This link joins a welding robot's lower arm to its rolling forearm. Datum is the pitch axis, along y; x points forward, z up.

- Pitch reducer, from −y: 133 flange seated at y = −26, 110 pilot, sixteen M5 on 123.
- Its motor, coaxial from +y: face at y = 58, 70 pilot, four M6 on 90; its gear is 31 across.
- Roll axis, along x at z = 220: the forearm drive seats at x = 181 on a 100 spigot, with M6 at up to nine even places on a 132 circle, one of them lowest. Its larger gear, 79 across, reaches back to x = 166.
- Roll motor, 62 below that axis: face at x = 150, 50 pilot, four M5 on 70.
- A fixed 56 tube on the roll axis.
- A 3 kg wire feeder at z = 95, on three M6 at (x, y) = (80, −48), (−58, 23) and (0, 23).
- A 23 mm bundle of leads crossing from −y to +y near x = 120, z = 73.
- The junction box that these leads come from, on the −y face at y = −58: two M5 at (x, z) = (142, 86) and (162, 130).
- An 8 mm gauge blade, which zeroes the pitch axis, in a groove in the −y face at z = 0, just ahead of the reducer.

The forearm brings about 100 N m at rest, twice that moving. In an overrun a pin strikes the −y edge with up to 23 kN. Spatter and dust; 300 a year.

Two drives at right angles, with closed grease rooms, call for one hollow piece with accurate faces on five sides. I sand-cast it in A356 on two cores, have it treated to T6, and then mill the seats.

The first core opens a chamber right through on the pitch axis, for reducer and motor gear. The wall under the motor is 20 mm thick, so the M6 threads can be 14 deep.

The upper end is a collar 31 mm thick. A 100 mm well, 21 deep, holds the larger gear and leaves a 10 mm wall to carry the tube. The lowest place on the 132 circle stays empty, because the roll motor is there. O-rings alone wouldn't close the well: the tube's three M4 threads and the roll motor's upper two M5 threads run right through the 10 mm wall, outside the rings. Stopped short of the well, they would be only about 6 mm long. Two M6 holes for grease plugs pierce that wall too. So I have those five screws and both plugs fitted with thread sealant. The front face has no groove, because the roll motor's bore cuts through it as far as 87 mm from the roll axis and leaves no room for a round one. I have that face joined with liquid gasket, all round the well and the bore. Whoever undoes these joints must clean them and seal them afresh.

The second core hollows the metal between the two axes. It leaves a 10 mm wall on the −y side and is open on the other, so the leads can cross there. A flat top at z = 95 takes the feeder. The sides have 1.2° of draft.

The part in FreeCAD (millimetres):

```python
"""Elbow."""

import math
import FreeCAD as App
import Part
from FreeCAD import Vector


def circle(d, u=0, v=0):
    """Outlines are circles (u, v, radius), anticlockwise, joined by tangents; a negative radius is hollow."""
    return [(u, v, d / 2)]


def oblong(u0, u1, v0, v1, r):
    return [(u0 + r, v0 + r, r), (u1 - r, v0 + r, r), (u1 - r, v1 - r, r), (u0 + r, v1 - r, r)]


def groove(u0, u1, v=0):
    """The outline of a groove for the zero gauge."""
    return oblong(u0, u1, v - GAUGE / 2, v + GAUGE / 2, 3.5)


def grown(shape, by):
    return [(u, v, r + by) for u, v, r in shape]


def polar(r, angle, u=0, v=0):
    return u + r * math.cos(math.radians(angle)), v + r * math.sin(math.radians(angle))


def ring(count, d, start=0, u=0, v=0):
    return [polar(d / 2, start + 360 * k / count, u, v) for k in range(count)]


DRAFT = 1.5
BLEND = 2.5
STOCK = 3
EDGE = 0.5
DRILL_POINT = 140
PITCH = {4: 0.7, 5: 0.8, 6: 1, 10: 1.5}
TAP_DRILL = {4: 3.3, 5: 4.2, 6: 5, 10: 8.5}
CLEAR = {6: 6.6}
CORD = 2
GAUGE = 8
GAUGE_DEEP = 3
J4_RISE = 220
MOTOR = {
    3: {"pilot": 70, "circle": 90},
    4: {"pilot": 50, "circle": 70},
}
MOTOR_SEAL = (3, 2.2, 1.15)
MOTOR_PILOT = 3
CYCLOID = {"flange": 133, "pilot": 110, "seat_at": 37, "length": 62, "case_holes": ring(16, 123, 11.25)}
TUBE_LAND = 56
RAMP_ANGLE = 20
RAMP_LONG = 2
TUBE_GLAND = TUBE_LAND + 1.5 * CORD
TUBE_GLAND_WIDE = 3.2
TUBE_GLAND_DEEP = RAMP_LONG + TUBE_GLAND_WIDE
ELBOW_EARTH = (30, 44)
J3_FACE = -63
ELBOW_HALF, ELBOW_R, PLATFORM, COLLAR_R, COLLAR_BACK, COLLAR_FRONT = 58, 78, 95, 88, 150, 181
ELBOW_OUTLINE = [(0, 0, ELBOW_R), (153, -45, -80), (173, 103, 12), (173, 200, 12), (158, 200, 12), (138, 107, -8), (-69, 90, 9)]
BELLY, BELLY_WALL, BELLY_HOLE = [(91, 35, 10), (132, 76, 10), (62, 76, 10)], 10, (120, 73)
J4_MODULE, J4_WHEEL_TEETH, J4_PINION_TEETH = 1, 77, 47
J4_OFFSET = J4_MODULE * (J4_WHEEL_TEETH + J4_PINION_TEETH) / 2
J4_WELL = 100
J4_WALL = 10
J4_PLUGS = [polar(45, angle, 0, J4_RISE) for angle in (126, -30)]
GUIDE_SCREWS, CHAMBER_WALL, J3_DRAIN = [polar(34, angle, 0, J4_RISE) for angle in (18, 90, 162)], 20, (18, 0)
J4_CASE_SCREWS = ring(9, 132, -90, 0, J4_RISE)[1:]
FEEDER_SCREWS = [(80, -48), (-58, 23), (0, 23)]
JUNCTION_SCREWS = [(142, 86), (162, 130)]
JUNCTION_HOLE = 26  # the grommet hole in the junction box's floor; the lead hole behind it, in this part, is 1 mm smaller
J3_SEAT = J3_FACE + CYCLOID["seat_at"]


def point(axis, level, u=0, v=0):
    """The point at level on an axis; u and v are the other two coordinates, in the order x, y, z."""
    return Vector(*{"X": (level, u, v), "Y": (u, level, v), "Z": (u, v, level)}[axis[-1]])


def toward(way):
    return point(way, float(way[0] + "1"))


def seat(way, level, u=0, v=0, spin=7):
    """A place whose z points the way given."""
    turn = App.Rotation(Vector(0, 0, 1), toward(way)) * App.Rotation(Vector(0, 0, 1), spin)
    return App.Placement(point(way, level, u, v), turn)


def arcs(shape):
    """For each circle of an outline: the points where the outline meets it, is half way round it, and leaves it."""
    pairs = zip(shape, shape[1:] + shape[:1])
    normals = [math.degrees(math.atan2(b[1] - a[1], b[0] - a[0]) - math.acos((a[2] - b[2]) / math.dist(a[:2], b[:2]))) for a, b in pairs]
    sweeps = [(normals[k] - normals[k - 1]) % 360 - 360 * (r < 0) for k, (_, _, r) in enumerate(shape)]
    return [[polar(r, normals[k - 1] + sweeps[k] * share, u, v) for share in (0, 0.5, 1)] for k, (u, v, r) in enumerate(shape)]


def outline(axis, level, shape):
    if len(shape) == 1:
        u, v, r = shape[0]
        return Part.Wire([Part.Circle(point(axis, level, u, v), point(axis, 1), r).toShape()])
    bends = [[point(axis, level, *p) for p in arc] for arc in arcs(shape)]
    edges = []
    for arc, after in zip(bends, bends[1:] + bends[:1]):
        edges += [Part.Arc(*arc).toShape(), Part.LineSegment(arc[2], after[0]).toShape()]
    return Part.Wire(edges)


def drafted(axis, parting, ends, shape, radius=0, angle=DRAFT):
    """An outline drawn out from the parting to one or two ends, with draft, and a radius on the ends' edges."""
    slope = math.tan(math.radians(angle))
    levels = sorted([parting, *ends])
    solid = Part.makeLoft([outline(axis, level, grown(shape, -abs(level - parting) * slope)) for level in levels], True, True)
    if not radius:
        return solid
    rims = [e for e in solid.Edges if any(abs(e.CenterOfMass.dot(point(axis, 1)) - end) < 1e-4 for end in ends)]
    return solid.makeFillet(radius, rims)


def turned(profile):
    """A profile of points (radius, z), revolved round the z axis."""
    points = [Vector(r, 0, z) for r, z in profile]
    return Part.Face(Part.makePolygon(points + points[:1])).revolve(Vector(0, 0, 0), Vector(0, 0, 1), 360)


def placed(tool, place):
    return tool.transformed(place.toMatrix())


def cut(way, level, high, shape):
    """A milled seat, pocket or bore with its floor at level and high of metal over it."""
    return [Part.Face(outline(way, level, shape)).extrude(toward(way) * (high + 0.5))]


def skim(way, level, high):
    """A whole side faced off at level; way points out of the metal, high is the stock on it."""
    return cut(way, level, high, circle(2000))


def fit(way, level, mouth, d, u=0, v=0, spin=7):
    """A bore with its floor at level; mouth: the level of its lead-in chamfer.
    spin: the turn of its seam, which lies in the opening where two bores meet."""
    r, deep = d / 2, abs(mouth - level)
    profile = [(0, 0), (r, 0), (r, deep - EDGE), (r + EDGE + 0.3, deep + 0.3), (0, deep + 0.3)]
    return [placed(turned(profile), seat(way, level, u, v, spin))]


def gland(way, level, at, inside, wide, deep):
    """A milled face groove for an O-ring, round the place at, in the face at level."""
    profile = [(inside / 2 + r, z) for r, z in ((0, 0.5), (0, -deep), (wide, -deep), (wide, 0.5))]
    return [placed(turned(profile), seat(way, level, *at))]


def ramp(way, level, at, d):
    """The lead-in for an O-ring, at the mouth of a bore of diameter d in the face at level."""
    r, flare = d / 2, math.tan(math.radians(RAMP_ANGLE))
    profile = [(0, -RAMP_LONG - 1), (r - flare, -RAMP_LONG - 1), (r + flare * (RAMP_LONG + 0.5), 0.5), (0, 0.5)]
    return [placed(turned(profile), seat(way, level, *at))]


def holes(way, level, at, d, depth, kind="drill", sink=None, over=0):
    """Like holes that enter at level: "drill" or "tap". sink: a counterbore (diameter, depth); over: metal above level."""
    r, core, deep, top = d / 2, d / 2, depth, over + 0.5
    if kind == "tap":
        # the drill's full diameter goes past the thread
        core, deep = TAP_DRILL[d] / 2, depth + 2 * PITCH[d]
    profile = [(0, top)]
    if sink:
        profile += [(sink[0] / 2, top), (sink[0] / 2, -sink[1]), (r, -sink[1])]
    else:
        profile += [(r, top)]
    profile += [(r, -depth)]
    if core < r:
        profile += [(core, -depth), (core, -deep)]
    profile += [(0, -deep - core / math.tan(math.radians(DRILL_POINT / 2)))]
    tool = turned(profile)
    return [placed(tool, seat(way, level, *p)) for p in at]


def motor_holes(axis, u=0, v=0):
    return ring(4, MOTOR[axis]["circle"], 45, u, v)


def motor_gland(axis, way, level, u=0, v=0):
    land, wide, deep = MOTOR_SEAL
    return gland(way, level, (u, v), MOTOR[axis]["pilot"] + land, wide, deep)


def clear(way, level, at, size, through):
    """Clearance holes through a wall."""
    return holes(way, level, at, CLEAR[size], through + 1)


ELBOW_CUTS = {
    "near side": cut("-Y", -ELBOW_HALF, STOCK, [(0, 0, ELBOW_R + 12), (185, 98, 14), (185, 140, 14), (120, 140, 14), (-72, 98, 14)]),
    "J3 case recess": cut("-Y", J3_SEAT, J3_SEAT + ELBOW_HALF, circle(CYCLOID["flange"] + 1)),
    "J3 case pilot": fit("-Y", J3_FACE + CYCLOID["length"] + 2, J3_SEAT, CYCLOID["pilot"]),
    "J3 case screws": holes("-Y", J3_SEAT, CYCLOID["case_holes"], 5, 12, "tap"),
    "junction box screws": holes("-Y", -ELBOW_HALF, JUNCTION_SCREWS, 5, 13, "tap"),
    "lead hole": cut("-Y", BELLY_WALL - ELBOW_HALF + 3, BELLY_WALL + 3, circle(JUNCTION_HOLE - 1, *BELLY_HOLE)),
    "J3 zero groove": cut("-Y", GAUGE_DEEP - ELBOW_HALF, GAUGE_DEEP, groove(72, 96)),
    "J3 motor seat": cut("+Y", ELBOW_HALF, STOCK, circle(126)),
    "J3 motor pilot": fit("+Y", ELBOW_HALF - MOTOR_PILOT - 1, ELBOW_HALF, MOTOR[3]["pilot"]),
    "input gear hole": cut("+Y", ELBOW_HALF - CHAMBER_WALL - 2, CHAMBER_WALL - 2, circle(44)),
    "J3 motor O-ring groove": motor_gland(3, "+Y", ELBOW_HALF),
    "J3 motor screws": holes("+Y", ELBOW_HALF, motor_holes(3), 6, 14, "tap"),
    "collar front": skim("+X", COLLAR_FRONT, 4),  # joined with liquid gasket, as the J4 motor's bore leaves no room for a round groove
    "gear well": fit("+X", COLLAR_BACK + J4_WALL, COLLAR_FRONT, J4_WELL, 0, J4_RISE),
    "guide tube bore": fit("+X", COLLAR_BACK - 5, COLLAR_BACK + J4_WALL, TUBE_LAND, 0, J4_RISE),
    "J4 motor pilot": fit("+X", COLLAR_BACK - 5, COLLAR_FRONT, MOTOR[4]["pilot"], 0, J4_RISE - J4_OFFSET, spin=187),
    "J4 case screws": clear("+X", COLLAR_FRONT, J4_CASE_SCREWS, 6, COLLAR_FRONT - COLLAR_BACK + 4),
    "collar back": cut("-X", COLLAR_BACK, 4, [(-22, 136, 14), (22, 136, 14), (0, J4_RISE, 54)]),
    "O-ring room": cut("-X", COLLAR_BACK + TUBE_GLAND_DEEP, TUBE_GLAND_DEEP, circle(TUBE_GLAND, 0, J4_RISE)),
    "O-ring lead-in": ramp("-X", COLLAR_BACK, (0, J4_RISE), TUBE_GLAND),
    "J4 motor O-ring groove": motor_gland(4, "-X", COLLAR_BACK, 0, J4_RISE - J4_OFFSET),
    # the grease plugs, the guide tube's screws and the J4 motor's upper two reach the gear well, and go in with thread sealant
    "J4 grease plugs": holes("-X", COLLAR_BACK, J4_PLUGS, 6, J4_WALL + 2, "tap"),
    "J4 motor screws": holes("-X", COLLAR_BACK, motor_holes(4, 0, J4_RISE - J4_OFFSET), 5, 12, "tap"),
    "guide tube screws": holes("-X", COLLAR_BACK, GUIDE_SCREWS, 4, J4_WALL + 2, "tap"),
    "J3 grease drain": holes("-X", -ELBOW_R, [J3_DRAIN], 10, 15, "tap", (13, 2), 1),
    "J3 grease way": holes("-X", 15 - ELBOW_R, [J3_DRAIN], 8.5, 14),
    "platform": cut("+Z", PLATFORM, 4, oblong(-92, 118, -72, 72, 11)),
    "feeder screws": holes("+Z", PLATFORM, FEEDER_SCREWS, 6, 12, "tap"),
    "earth screw": holes("+Z", PLATFORM, [ELBOW_EARTH], 5, 12, "tap"),
}
ELBOW_SEATS = [cut("-X", COLLAR_BACK, 4, circle(14, *at)) for at in J4_CASE_SCREWS]


def elbow_body():
    collar = Part.makeCylinder(COLLAR_R, COLLAR_FRONT - COLLAR_BACK + 20, Vector(COLLAR_BACK - 10, 0, J4_RISE), Vector(1, 0, 0))
    collar = collar.rotated(Vector(0, 0, J4_RISE), Vector(1, 0, 0), 187)
    collar = collar.common(drafted("Y", 0, [-COLLAR_R - 2, COLLAR_R + 2], oblong(COLLAR_BACK - 3.9, COLLAR_FRONT + 3.9, 100, 330, 6), angle=1.2))
    far = ELBOW_HALF - 2
    shell = drafted("Y", 0, [-ELBOW_HALF - STOCK, far], ELBOW_OUTLINE, angle=1.2)
    shell = shell.makeFillet(7, [e for e in shell.Edges if abs(e.CenterOfMass.y - far) < 1e-4])
    body = collar.fuse(shell).removeSplitter()
    boss = drafted("Y", 0, [ELBOW_HALF + STOCK], oblong(-45, 45, -45, 45, 12))
    body = body.fuse(boss).removeSplitter()
    # the root of the motor's boss
    root = [e for e in body.Edges
            if abs(e.CenterOfMass.y - far) < 1e-3 and all(abs(p.X) < 45 and abs(p.Z) < 45 for p in e.Vertexes)]
    return body.makeFillet(BLEND, root)


def elbow_cores():
    chamber = drafted("Y", 0, [-90, ELBOW_HALF - CHAMBER_WALL], circle(CYCLOID["pilot"] - 6), 4)
    belly = drafted("Y", 0, [BELLY_WALL - ELBOW_HALF, 90], BELLY, 3)
    return [chamber, belly]


elbow = elbow_body().cut(elbow_cores())
for tools in [*ELBOW_CUTS.values(), *ELBOW_SEATS]:
    elbow = elbow.cut(tools)

result = elbow.removeSplitter()
Part.show(result)
```
